A tool is held in a swap arm by a sliding finger. This pin must block the finger whenever the arm is away from its parked height. Heights are from the arm's top face.

The pin runs vertically in an 8 mm bronze bush with a wiper, from −11 to 0. Parked, a fixed face above holds its tip at +5; when the arm drops away, a spring lifts it 8 mm. The spring is 12 mm outside and pushes about 20 N from below, with its upper end at −26 when parked. The finger's tail lies between −20.9 and −11.5, its end at least 13.4 mm from the pin's axis while a tool is held. It must pass freely when parked, until its end is 4.5 mm from the axis, and be blocked with up to 150 N when raised. The arm's chamber round the pin is 26.2 mm wide, with its roof at −14. 800 a year, in coolant.

An 8 mm pin alone wouldn't reach the finger's tail, so I give it a broad collar underneath. The collar is 26 mm across. It clears the tail by 0.4 mm and the chamber by 0.1 mm a side. The shank has only 0.02 mm a side in its bush, so it takes the finger's push before the collar reaches the wall. That hardly bends the pin: 150 N at 6 mm below the bush is 900 N mm, or about 27 MPa in the groove's 6.96 mm neck.

Parked, the collar's top is at −22, 1.1 mm under the tail, and the shank clears the tail's end by 0.5 mm. Raised, it meets the roof at −14 and overlaps the tail by 6.9 mm. The collar is 12 mm thick, with a 13 mm pocket 8 mm deep that centres the spring.

The shank is 7.96 mm, for 0.04 mm of play in the bush. It is turned in one piece with the collar from C45, then induction-hardened and ground, because the tip is struck at every change. A round-cornered groove at its foot gives the grinding wheel a run-out without a sharp notch.

CAD program (CadQuery, mm):

```python
"""Safety pin. Its collar rises behind the finger's tail when the arm drops away from the fixed face above."""

import cadquery as cq

ARM_DROP = 5
SAFETY_PIN_D = 7.96
SAFETY_COLLAR = (-34, -22)
SAFETY_ROOM = 26.2
SAFETY_SPRING_ROOM = 13
SAFETY_SPRING_SEAT = 8
RELIEF_W = 2.5
UNDERCUT_R = 0.5  # depth and corner radius of the groove above the collar
ROOT_R = 0.5  # other inside corners of hardened pieces

lead = 1
start, shoulder = SAFETY_COLLAR
collar_r = (SAFETY_ROOM - 0.2) / 2
pin_r = SAFETY_PIN_D / 2
floor, end = pin_r - UNDERCUT_R, shoulder + RELIEF_W

# The collar and the pin, with chamfered ends and a round-cornered groove above the shoulder
pin = (
    cq.Workplane("XZ")
    .moveTo(0, start)
    .lineTo(collar_r - lead, start)
    .lineTo(collar_r, start + lead)
    .lineTo(collar_r, shoulder)
    .lineTo(pin_r, shoulder)
    .tangentArcPoint((floor, shoulder + UNDERCUT_R), relative=False)
    .lineTo(floor, end - UNDERCUT_R)
    .tangentArcPoint((pin_r, end), relative=False)
    .lineTo(pin_r, ARM_DROP - lead)
    .lineTo(pin_r - lead, ARM_DROP)
    .lineTo(0, ARM_DROP)
    .close()
    .revolve(360, (0, 0), (0, 1))
)

# The spring's seat
pin = (
    pin.faces("<Z")
    .workplane(origin=(0, 0, start))
    .hole(SAFETY_SPRING_ROOM, SAFETY_SPRING_SEAT)
    .edges(cq.selectors.NearestToPointSelector((0, 0, start + SAFETY_SPRING_SEAT)))
    .fillet(ROOT_R)
)

result = pin
```
